The parachute of a survey drone leaves through an opening in the pod's domed top, a formed shell 0.95 mm thick. The cut edge is floppy and the hatch has nothing to rest on. Your part cures both, and anchors the hatch's hinge.

With x from the middle and y forward, the opening has corners at (±48, 150), (±66, 230) and (±66, 322), rounded to 12 mm. The shell's outside is at z 41.5, 46.5 and 52 at those corners, and at 52.5, 60.5 and 62.5 on the middle line at y 150, 236 and 322. The hatch is 1.1 mm thick and must end flush.

The hinge block stands on the shell, its screw heads seated at z 53.5. Two 2.2 × 9.5 mm tapping screws come down at (±11.5, 136), and together pull up 45 N when the air catches the open hatch. Yearly need: 120.

The part is a ring that follows a double-curved dome, and 120 a year don't pay for a mould. Printed in PA12 powder it comes out in one piece, with the curve built in.

The ring reaches 6 mm outside the opening for bonding and 3 mm inside as a ledge. Its top lies 1.14 mm under the shell's outer face: the shell plus a glue line. A hatch of 1.1 mm resting on the ledge is then flush. The ring is about 2.9 mm thick, and its highest parts are cut back 0.4 mm to leave room for paste.

Behind the opening a pad, 30 mm wide and some 8 mm deep, takes the hinge screws. Their holes are 1.7 mm, for threads that form themselves in the nylon. About 4.4 mm of each screw, its point included, sits in the nylon below the shell, enough for 23 N.

The part in CadQuery (millimetres):

```python
"""Chute frame."""

import cadquery as cq
from math import exp, hypot, radians, sqrt, tan

ROOT_X = 125
ROOT_LE, LE_SWEEP = 445, 30
HINGE_HALF = 5.5  # half the wing's depth along the hinge line
ROOT_CROWN = 82
INCIDENCE, FLAT_FROM = 2, 0.3  # behind 30% of the chord the wing's underside is one plane
POD_SKIN = 0.95
SEAM = 0.15
BOND, PASTE = 0.19, 0.2  # glue line under a skin, and half of what is cut off the ring's summit for paste
NOSE_Y, TAIL_Y, TAIL_ROUND = 565, 5, 36
POD_CROWN = {1: (118, 14), -1: (152, 12)}  # top and belly: amplitude, and slope at the tail
TAIL_HALF, CORNER_HALF, TAIL_SWELL = 25, 9, 33  # half depth of the blunt tail, middle and corners; width of the swell over the motor
ELEVON_CHORD = 55
EDGE_TOP = 2.0
CHUTE_PLAN = [(48, 150), (66, 230), (66, 322)]
HATCH_CORNER = 12
LIP_IN = 3
LIP_OUT = 6
LIP_DEPTH = 4
KNUCKLE_Y = 146
KNUCKLE_RISE = 4.9
KNUCKLE_R = 3.4
KNUCKLE_SCREWS = ((-11.5, 136), (11.5, 136))


def tand(angle):
    return tan(radians(angle))


def both_sides(half):
    """An outline from its right half."""
    return [*half, *[(-x, y) for x, y in reversed(half)]]


REFLEX = (HINGE_HALF - EDGE_TOP) / ELEVON_CHORD  # slope of the elevon's top


def tail_y(x):
    return TAIL_Y + hypot(x, TAIL_ROUND) - TAIL_ROUND


def tail_half(x):
    return CORNER_HALF + (TAIL_HALF - CORNER_HALF) * exp(-((x / TAIL_SWELL) ** 2))


def crown(s, chord, amplitude, end, slope):
    """Height of a round-nosed section at the share s of its chord; it ends at that height and slope."""
    return sqrt(s) * (1 - s) * (amplitude * (1 - s) + (slope * chord + end) * s) + end * s


def sole(s, chord):
    """Depth of the wing's underside: a round nose, then a plane."""
    return (HINGE_HALF + (1 - s) * chord * tand(INCIDENCE)) * sqrt(1 - max(1 - s / FLAT_FROM, 0) ** 3)


def pod(x, t, side):
    """A point of the pod's top (side 1) or belly (-1); t runs from the nose, 0, to the blunt tail, 1. The pod is a dome that blends into the wing's root section."""
    s, q = t * t, (x / ROOT_X) ** 2
    dome = (1 - q) ** 2 * (1 + 1.5 * q + 1.5 * q * q)
    sweep = ROOT_X * tand(LE_SWEEP) / 2
    nose = ROOT_LE + sweep * (1 - q) + (NOSE_Y - ROOT_LE - sweep) * dome
    chord, root_chord = nose - tail_y(x), ROOT_LE - tail_y(ROOT_X)
    amplitude, slope = POD_CROWN[side]
    root = crown(s, root_chord, ROOT_CROWN, HINGE_HALF, REFLEX) if side > 0 else sole(s, root_chord)
    middle = crown(s, chord, amplitude, TAIL_HALF, tand(slope))
    blunt = (tail_half(x) - HINGE_HALF - (TAIL_HALF - HINGE_HALF) * dome) * s**4
    return cq.Vector(x, nose - s * chord, side * (root + (middle - root) * dome + blunt))


def inside(x, t, side, depth):
    """The point of the section at x that lies depth under the surface."""
    point = pod(x, t, side)
    along = (pod(x, t + 1e-5, side) - point).normalized()
    normal = along.cross(pod(x + 0.01, t, side) - point).normalized() * side
    flat = cq.Vector(0, normal.y, normal.z if t else 0)
    return point - flat * (depth / flat.Length**2)


def height(x, y, side, depth=0):
    """z of the surface, or of a layer depth under it, over a point of the plan."""
    low, high = 0.0, 1.0
    for _ in range(22):
        t = (low + high) / 2
        low, high = (t, high) if inside(x, t, side, depth).y > y else (low, t)
    return inside(x, t, side, depth).z


def spline(points):
    return cq.Edge.makeSpline(points, parameters=list(range(len(points))))


def section_curve(x, side, depth=0):
    """From the seam along the leading edge to the rear."""
    nose, *rest, rear = [inside(x, k / 20, side, depth) for k in range(21)]
    return spline([nose + cq.Vector(0, 0, side * SEAM / 2), *rest, cq.Vector(x, pod(x, 1, side).y, rear.z)])


def between(first, second):
    return cq.Wire.assembleEdges(
        [
            first,
            cq.Edge.makeLine(first.endPoint(), second.endPoint()),
            second,
            cq.Edge.makeLine(second.startPoint(), first.startPoint()),
        ]
    )


def layer_section(x, side, outer, inner):
    return between(*(section_curve(x, side, depth) for depth in (outer, inner)))


def room_section(x, depth):
    curve = section_curve(x, 1, depth)
    corner = cq.Vector(x, curve.endPoint().y, SEAM / 2)
    return cq.Wire.assembleEdges(
        [curve, cq.Edge.makeLine(curve.endPoint(), corner), cq.Edge.makeLine(corner, curve.startPoint())]
    )


POD_STATIONS = [(ROOT_X - SEAM) * k / 10 for k in (-10, -9.8, -9.5, *range(-9, 10), 9.5, 9.8, 10)]
POD_INNER = POD_SKIN + BOND


def pod_layer(side, outer, inner):
    """The layer of the pod's top or belly between two depths."""
    return cq.Solid.makeLoft([layer_section(x, side, outer, inner) for x in POD_STATIONS])


def pod_room(depth):
    """All of the pod's upper half that lies deeper than this."""
    return cq.Solid.makeLoft([room_section(x, depth) for x in POD_STATIONS])


def hatch_plan(half, grow=0):
    return (
        cq.Workplane("XY")
        .polyline(both_sides(half))
        .close()
        .offset2D(-HATCH_CORNER)
        .offset2D(HATCH_CORNER + grow)
    )


def top_z(x, y):
    return height(x, y, 1)


def lip(half):
    """The ledge that is bonded under the rim of an opening."""
    ledge = (
        hatch_plan(half, LIP_OUT)
        .extrude(80)
        .cut(hatch_plan(half, -LIP_IN).extrude(80))
        .intersect(cq.Workplane(obj=pod_layer(1, POD_INNER, LIP_DEPTH)))
    )
    summit = ledge.val().BoundingBox().zmax - 2 * PASTE
    return ledge.cut(cq.Workplane("XY", origin=(0, 0, summit)).box(400, 1000, 10, centered=(True, True, False)))


KNUCKLE_Z = top_z(0, KNUCKLE_Y) + KNUCKLE_RISE
BLOCK_TOP = KNUCKLE_Z - KNUCKLE_R

# takes the hinge block's screws
pad = (
    cq.Workplane("XY", origin=(0, KNUCKLE_SCREWS[0][1] - 3.5, BLOCK_TOP - 12))
    .box(30, 13, 12, centered=(True, False, False))
    .intersect(cq.Workplane(obj=pod_room(POD_INNER + 0.05)))
)
screws = cq.Workplane("XY", origin=(0, 0, BLOCK_TOP)).pushPoints(KNUCKLE_SCREWS).circle(0.85).extrude(-13)
frame = lip(CHUTE_PLAN).union(pad).cut(screws)

result = frame
```
